The wearer of this exoskeleton can't feel pressure on his legs, so his shin needs a broad, smooth support. It hangs on the machine's shank, which runs in front of the leg.

Heights are from the ankle's centre. The shank offers two flat rails, 26 mm wide, centred 14 mm either side of the middle. Each has M6 threads at heights 223 and 283. Spacer sleeves of 8 mm diameter and 3.5 mm length go with the screws. As the leg leans sideways about the ankle, the support must follow the shin by 5 mm each way.

Foam pads 12 mm thick line it inside, up to 52 mm wide. A strap 38 mm wide closes round the calf at heights 240 to 278 and needs a flat place for its hook tape on each side. If the wearer sinks forward, each shin pushes with up to 450 N. Ten a year, same for both legs.

A leg-shaped trough with changing width is easy to print and costly to machine, so it is PA12 from the powder bed, dyed black.

The wall is 3 mm. The shell runs from 118 to 300 mm and widens from 80 mm near the ankle to 126 mm at the calf. Its front is flat, about 40 to 67 mm wide between the rounded corners, and lies on the rails, so the shin's push goes straight into them and not into the screws.

At each screw height one curved slot, 8.8 mm wide and centred on the ankle, takes both sleeves. It reaches 5 mm past each. The sleeves are 0.5 mm longer than the wall is thick, so tight screws still let the shell slide.

A raised flat land on each side, 42 mm high, takes the strap's tape. The hollow is cut after the lands, which would otherwise stand up to about 0.4 mm into it, with square edges against the calf. The corners along the leg are rounded, as the wearer would not notice an edge. The rims at the top, the bottom and the rear are printed square, and left so they could press a sore that he does not feel. So both edges of each rim are rounded to 1 mm by hand and smoothed with fine abrasive paper, before the shell is dyed. Powder-bed nylon is grainy, so a printed round would need the paper too, and ten shells a year are little work. A radius gauge checks the rims, and a nylon stocking drawn over them must not catch. The sloping sides are only about 2.5 mm thick at the bottom rim, so 1.4 mm on both edges would not fit.

CAD program (build123d, mm):

```python
"""Shin shell."""

import math
from build123d import *

SHELL_PLAY = 5
SHANK_Y = (-104, -88)
RAIL_X = 14
RAIL_T = 20
SHELL_SCREW_Z = (223, 283)
WALL = 3
SHIN_ROWS = {118: (40, -46, 26), 165: (54, -10, 32), 245: (63, -4, 37), 300: (60, -6, 37)}  # half width, rear edge and half of the flat front of the shin shell
SLIDE_D = 8
ADD = Mode.ADD
CUT = Mode.SUBTRACT
OUT = (1, 0, 0)
FRONT = (0, -1, 0)
ALONG_Y = Plane(origin=(0, 0, 0), x_dir=OUT, z_dir=FRONT)  # sketches in x and z; heights are -y


def polar(r, degrees):
    return r * math.cos(math.radians(degrees)), r * math.sin(math.radians(degrees))


def outline(corners, radius=0):
    """A face through corners (x, y) or (x, y, radius)."""
    ends = []
    for before, corner, after in zip([corners[-1], *corners], corners, [*corners[1:], corners[0]]):
        here, r = Vector(corner[:2]), corner[2] if len(corner) > 2 else radius
        a, b = (Vector(before[:2]) - here).normalized(), (Vector(after[:2]) - here).normalized()
        half = math.acos(a.dot(b)) / 2
        ends.append((here + a * (r / math.tan(half)), here + (a + b).normalized() * (r / math.sin(half) - r), here + b * (r / math.tan(half))))
    with BuildSketch() as sketch:
        with BuildLine():
            for (start, middle, end), (following, *_) in zip(ends, [*ends[1:], ends[0]]):
                if (end - start).length > 1e-6:
                    ThreePointArc(start, middle, end)
                if (following - end).length > 1e-6:
                    Line(end, following)
        make_face()
    return sketch.sketch


def rectangle(x0, x1, y0, y1, radius=0):
    return outline([(x0, y0), (x1, y0), (x1, y1), (x0, y1)], radius)


def slab(face, low, high, mode=ADD, plane=Plane.XY):
    extrude(plane.offset(low) * face, high - low, dir=plane.z_dir, mode=mode)


def trough(rows, wall, radius, closing):
    """A smooth solid through open chains of corners, one at each height, drawn in by wall; closing says where the open side ends."""
    sections = []
    for z, chain in rows.items():
        points = [Vector(p) for p in chain]
        ways = [(b - a).normalized() for a, b in zip(points, points[1:])]
        normals = [Vector(-w.Y, w.X) for w in ways]
        moved = [p + (a + b) * (wall / (1 + a.dot(b))) for p, a, b in zip(points, [normals[0], *normals], [*normals, normals[-1]])]
        corners = [(p.X, p.Y, radius - wall) for p in moved[1:-1]]
        first, last = moved[0] - ways[0] * closing, moved[-1] + ways[-1] * closing
        past = 0 if not wall else -1 if z == min(rows) else 1 if z == max(rows) else 0
        sections.append(Pos(0, 0, z + past) * outline([(first.X, first.Y), *corners, (last.X, last.Y)]))
    with BuildPart() as solid:
        loft(sections)
    return solid.part


SHELL_Y = SHANK_Y[1] + RAIL_T

rows = {z: [(-half, rear), (-half + 4, SHELL_Y + 13), (-flat, SHELL_Y), (flat, SHELL_Y), (half - 4, SHELL_Y + 13), (half, rear)] for z, (half, rear, flat) in SHIN_ROWS.items()}
with BuildPart() as shell:
    add(trough(rows, 0, 12, 0))
    for hand in (1, -1):  # lands for the strap's hook tape
        slab(rectangle(hand * 59, hand * 65, -36, -12, 1), 238, 280)
    add(trough(rows, WALL, 12, 3), mode=CUT)  # after the lands, so that they don't stand through to the leg
    for z in SHELL_SCREW_Z:  # slots curved about the ankle let the shell shift as the leg swings out
        half = math.degrees(math.atan2(RAIL_X + SHELL_PLAY, z))
        with BuildSketch(ALONG_Y):
            SlotArc(Edge.make_three_point_arc(*(polar(math.hypot(RAIL_X, z), 90 + a) for a in (half, 0, -half))), SLIDE_D + 0.8)
        extrude(amount=100, mode=CUT)

result = shell.part  # both edges of each rim are rounded to 1 mm by hand, before dyeing
```
